Linking the two stages of a planetary reducer, this piece collects torque from three input planets and passes it to the output sun. It turns at 600 rpm inside a ring gear with a 42 mm tip circle. It has no bearing and must be free to settle between its gears.

From its front face, where the sun's shoulder stands, the sun's 6 mm stub reaches back. The stub has 18 gear teeth of module 0.6 and 20° pressure angle, shifted outward by 0.3 of the module, thinned by 0.02 mm for backlash and topped at 11.32 mm. The input planets' thrust washers bear 6 mm behind the same face, and their 6 mm hardened pins stand at 13.5 mm radius. Each pin is loaded with 158 N, 10.8 mm behind the front face. Torque is 6.4 N m, and all loads double in an emergency stop. We build 1,500 a year.

A plain disc does this job: 40 mm across and 6 mm thick, turned from tempered 42CrMo4 bar. It clears the ring's tips by 1 mm all round, so it can float and let the three planets share the load.

The sun's stub has teeth, so I broach a matching hole, 10.3 mm inside and 11.3 mm at the tips. The 0.02 mm of press on the tips keeps the sun in, and the flanks carry the torque. A countersink to 11.5 mm leads the stub in.

The pin seats are reamed to 5.982 mm, which gives 0.018 mm of interference, and have 3.5 mm of wall outside them. They stop 0.8 mm short of the front face, so each pin is pressed to a floor and can't come through toward the output planets. A 3 mm vent in each floor lets out the air.

The model, in build123d:

```python
"""Stage carrier. z = 0 is the face that the output sun stands on."""

import math
from build123d import *

REAM_STOCK = 0.2  # on the diameter, for reamer and broach
BREAK = 0.3  # chamfer of small edges and of the mouths of holes
MODULE = 0.6
PRESSURE_ANGLE = 20
SUN_TEETH = 18
RING_TEETH = 72
ORBIT = MODULE * (SUN_TEETH + RING_TEETH) / 4
SUN_SHIFT = 0.3
PLANETS = 3
BACKLASH = 0.04  # in each gear mesh, half off each wheel; the sun's stub has the same thinned teeth, and the hole matches them
CARRIER_D, CARRIER_T = 40, 6
IN_PIN_D = 6
PIN_PRESS = 0.003  # interference, as a part of the diameter
PIN_FLOOR = 0.8
PIN_VENT = 3  # through the floor, for the air and for a drift
PIN_UNREAMED = 0.5  # above the floor, beside the pin's lead
SPLINE_D = 11.3
SPLINE_BORE = 10.3
SPLINE_MOUTH = 11.5  # the lead-in of the splined hole
DOWN = (Align.CENTER, Align.CENTER, Align.MAX)


def polar(radius, angle):
    return radius * math.cos(math.radians(angle)), radius * math.sin(math.radians(angle))


def half_section(*corners):
    """The sketch of a turned piece, through corners (diameter, z)."""
    with BuildSketch(Plane.XZ) as section:
        with BuildLine():
            Polyline([(d / 2, z) for d, z in corners], close=True)
        make_face()
    return section.sketch


def pin_seat(pin_d, thickness):
    """The room of a planet pin's seat in a carrier below z = 0: reamed, with a flat floor and a vent."""
    d, drilled, floor = pin_d * (1 - PIN_PRESS), pin_d - REAM_STOCK, PIN_FLOOR - thickness
    with BuildPart() as hole:
        foot = [(d, floor + PIN_UNREAMED), (drilled, floor + PIN_UNREAMED), (drilled, floor), (PIN_VENT, floor), (PIN_VENT, -thickness)]
        revolve(half_section((0, 0), (d + 2 * BREAK, 0), (d, -BREAK), *foot, (0, -thickness)), Axis.Z)
    return hole.part


def flank(teeth, thickness, low, high):
    """Points (radius, angle from the tooth's middle) of an involute flank; it runs radially under the base circle."""
    alpha = math.radians(PRESSURE_ANGLE)
    base = MODULE * teeth / 2 * math.cos(alpha)
    foot = thickness / (MODULE * teeth) + math.tan(alpha) - alpha
    first, last = (math.sqrt(max((r / base) ** 2 - 1, 0)) for r in (low, high))
    rolls = [math.sqrt(first**2 + (last**2 - first**2) * k / 5) for k in range(6)]
    points = [(base * math.hypot(1, roll), math.degrees(foot - roll + math.atan(roll))) for roll in rolls]
    return [(low, points[0][1])] * (low < base - 0.1) + points


def toothed(teeth, points, root, tip):
    """The sketch of a wheel with that flank between the radii root and tip; a tooth stands on +x."""
    pitch = 360 / teeth
    with BuildSketch() as wheel:
        with BuildLine():
            for k in range(teeth):
                rising = [polar(r, k * pitch - a) for r, a in points]
                falling = [polar(r, k * pitch + a) for r, a in points]
                Spline(rising)
                ThreePointArc(rising[-1], polar(tip, k * pitch), falling[-1])
                Spline(falling)
                ThreePointArc(falling[0], polar(root, (k + 0.5) * pitch), polar(points[0][0], (k + 1) * pitch - points[0][1]))
        make_face()
    return wheel.sketch


def tooth_thickness(shift):
    """On the reference circle, without backlash."""
    return MODULE * (math.pi / 2 + 2 * shift * math.tan(math.radians(PRESSURE_ANGLE)))


SPLINE_FLANK = flank(SUN_TEETH, tooth_thickness(SUN_SHIFT) - BACKLASH / 2, SPLINE_BORE / 2, SPLINE_D / 2)

with BuildPart() as carrier:
    Cylinder(CARRIER_D / 2, CARRIER_T, align=DOWN)
    chamfer(carrier.edges().filter_by(GeomType.CIRCLE), BREAK)
    with Locations(Location((0, 0, -CARRIER_T), (180, 0, 0))):
        with PolarLocations(ORBIT, PLANETS):
            add(pin_seat(IN_PIN_D, CARRIER_T), mode=Mode.SUBTRACT)
    CounterSinkHole((SPLINE_BORE - REAM_STOCK) / 2, SPLINE_MOUTH / 2, CARRIER_T, 90)
    extrude(toothed(SUN_TEETH, SPLINE_FLANK, SPLINE_BORE / 2, SPLINE_D / 2), CARRIER_T, dir=(0, 0, -1), mode=Mode.SUBTRACT)

result = carrier.part
```
